- Lid for the service opening in a robot's forearm root.
- Opening: bored to 98 mm, at least 15 mm deep, with a 0.5 mm chamfer at its mouth, in a flat machined face 128 mm across. Four M4 threads, 10 mm deep, on a 112 mm circle at 45°.
- Plugs and cables inside stay 25 mm below that face.
- It has to keep out overspray and wiping water, and be opened and closed many times without new sealing material.
- No load beyond knocks. It rides on a moving arm, so weight counts a little.
- Painted surroundings; 400 a year.

A flat gasket would tear or stick when the lid is opened often. An O-ring on a spigot does not, so the lid is a turned disc of 6061-T6, painted to match.

The spigot fits the 98 mm bore with 0.08 mm of play and is 7 mm long. It carries a 2 mm cord in a groove 1.6 deep and 2.65 wide, which squeezes it by about 18 %. The ring seals on the bore, so the four M4 screws only hold the lid and need no even tightening. The disc seats metal on metal.

With the four screw holes alone, nothing would lift the lid off again: the ring grips the bore, and the rim lies flat on its seat with no edge to get under. So two M4 threads go through the rim, on the 112 mm circle at 0° and 180°. Two of its own screws, M4x12, jack it up by 6 mm there. The groove ends 5 mm below the rim, so this brings the ring out of the bore. The threads lie outside the ring and let nothing in.

The rim is 124 mm across, 2 mm inside the edge of its seat all round, and 6 mm thick with a 1.5 mm chamfer. The spigot ends 18 mm above the cables. It is left solid, which saves a turning cut but costs some 0.12 kg, the mass of a recess 90 mm across and 7 mm deep that would still leave 2.4 mm of wall behind the groove.

The model, in CadQuery:

```python
"""Large cover."""

import cadquery as cq

LEAD_IN = 0.5
SLIP = 0.04               # off the spigot's radius
GROOVE_WIDE = 2.65
GROOVE_DEEP = 1.6
CLEARANCE = 4.5           # M4
JACK = 4                  # M4, right through

d, bore, pcd = 124, 98, 112
thick, spigot = 6, 7
edge = 1.5


def groove(r, z):
    """The corners of an O-ring groove in a diameter, from its lower flank at z."""
    return [(r, z), (r - GROOVE_DEEP, z), (r - GROOVE_DEEP, z + GROOVE_WIDE), (r, z + GROOVE_WIDE)]


r = (bore - 2 * SLIP) / 2
cover_section = [
    (0, -spigot),
    (r - LEAD_IN, -spigot),
    (r, -spigot + LEAD_IN),
    *groove(r, -5),
    (r, 0),
    (d / 2, 0),
    (d / 2, thick - edge),
    (d / 2 - edge, thick),
    (0, thick),
]

cover = cq.Workplane("XZ").polyline(cover_section).close().revolve(360, (0, 0), (0, 1))

# cover screws
cover = cover.faces(">Z").workplane(origin=(0, 0, thick)).polarArray(pcd / 2, 45, 360, 4).hole(CLEARANCE)

# threads in which two of the cover's own screws lift it off
cover = cover.faces(">Z").workplane(origin=(0, 0, thick)).polarArray(pcd / 2, 0, 360, 2).hole(JACK)

result = cover
```
